Two jobs fall to this piece in a pluggable network module: it keeps a latch lever's trunnions in their slots, which are open from below, and it lifts the lever's front end with about 1 N at rest. Measured from the trunnions' axis, it sits in a recess from 6.75 mm behind to 1.35 ahead, 12.1 wide and 0.8 deep, with two M1.6 threads 2.0 behind and 9.0 apart, whose 0.5 high screw heads must not stand out of the recess. The trunnions run from 2.8 to 3.7 either side of the middle; the lever, 5.6 wide, hangs through the recess from 3.8 behind the axis forwards and offers a seat 7.0 to 8.2 ahead and 0.1 below the recess's roof, in a groove 3.4 wide that runs from 3.8 behind the axis to the seat's front end. The seat drops by about 0.76 when the lever turns 6 degrees. The yearly need is 200,000.

A flat plate with a leaf cut from the same strip does both jobs. The recess is 0.8 deep and the screw heads take 0.5, which leaves 0.3 for the plate. Stainless 301 spring strip has the strength and needs no hardening after forming.

The plate is U-shaped. Its two legs cover the trunnion slots and carry the screws, and the lever moves between them. The leaf starts at the closed end, 4.7 behind the axis, to gain length: about 12 to the seat. At 3.0 wide its rate is 2.2 N/mm.

It is shown as it sits; it is formed 3 degrees further, or about 0.53, which gives 1.2 N at rest. Fully turned it bends 1.3, and 3 x 190,000 x 0.3 x 1.3 / (2 x 12²) = 770 MPa, within hard 301's reach. The two bends near the root have inner radii of 1.2, four thicknesses, so stamping and forming don't crack them.

CAD program (CadQuery, mm):

```python
"""Return spring. It shuts the rocker's trunnions in, and its leaf lifts the rocker's toe.

x runs forwards and z up into the recess. The plate's underside is z = 0; the trunnions' axis is at x = 56.0, z = 1.0.
"""

import math

import cadquery as cq

ROOT_R = 0.4
PLAY = 0.05
ROOM = 0.15
ROCKER_W = 5.6
SPRING_T, SPRING_X, SPRING_W, SPRING_R, SPRING_SCREW = 0.3, (49.4, 57.2), 11.8, 0.6, (54.0, 4.5)
LEAF_W = 3.0
LEAF_ROOT = 51.3
LEAF = [0.5, (-12, 4 * SPRING_T), 1.0, (13, 4 * SPRING_T), 10.1]
POCKET_Y = ROCKER_W / 2 + ROOM
SPRING_SCREWS = [(SPRING_SCREW[0], side * SPRING_SCREW[1]) for side in (-1, 1)]
CLEAR_D = 1.8


def block(x0, x1, width):
    """A piece of the sheet between two x, centred on y = 0."""
    return cq.Workplane("XY", origin=(x0, 0, 0)).box(x1 - x0, width, SPRING_T, centered=(False, True, False))


def path(start, heading, runs, thick):
    """The middle line of a bent strip, as (x, y, heading) at the ends of its runs and halfway round its bends."""
    x, y = start
    way = math.radians(heading)
    stations = [(x, y, way)]
    for run in runs:
        if isinstance(run, tuple):
            half = math.radians(run[0]) / 2
            radius = run[1] + thick / 2
            for turn in (half, 2 * half):
                chord = 2 * radius * math.sin(abs(turn) / 2)
                stations.append(
                    (x + chord * math.cos(way + turn / 2), y + chord * math.sin(way + turn / 2), way + turn)
                )
        else:
            stations.append((x + run * math.cos(way), y + run * math.sin(way), way))
        x, y, way = stations[-1]
    return stations


def beside(stations, distance):
    """The points to the left of a middle line."""
    return [(x - distance * math.sin(way), y + distance * math.cos(way)) for x, y, way in stations]


# The spring plate, with the root of its leaf
plate = (
    block(*SPRING_X, SPRING_W)
    .edges("|Z")
    .fillet(SPRING_R)
    .cut(block(LEAF_ROOT, SPRING_X[1], 2 * POCKET_Y))
    .union(block(LEAF_ROOT, LEAF_ROOT + LEAF[0], LEAF_W))
    .edges("|Z")
    .filter(lambda e: abs(e.Center().x - LEAF_ROOT) < PLAY)
    .fillet(ROOT_R)
)
screw_holes = cq.Workplane("XY").pushPoints(SPRING_SCREWS).circle(CLEAR_D / 2).extrude(SPRING_T)

# The bent leaf
middle = path((LEAF_ROOT, SPRING_T / 2), 0, LEAF, SPRING_T)
top = beside(middle, SPRING_T / 2)
bottom = beside(middle, -SPRING_T / 2)
leaf = (
    cq.Workplane("XZ")
    .moveTo(*top[0])
    .lineTo(*top[1])
    .threePointArc(top[2], top[3])
    .lineTo(*top[4])
    .threePointArc(top[5], top[6])
    .lineTo(*top[7])
    .lineTo(*bottom[7])
    .lineTo(*bottom[6])
    .threePointArc(bottom[5], bottom[4])
    .lineTo(*bottom[3])
    .threePointArc(bottom[2], bottom[1])
    .lineTo(*bottom[0])
    .close()
    .extrude(LEAF_W / 2, both=True)
)

result = plate.cut(screw_holes).union(leaf)
```
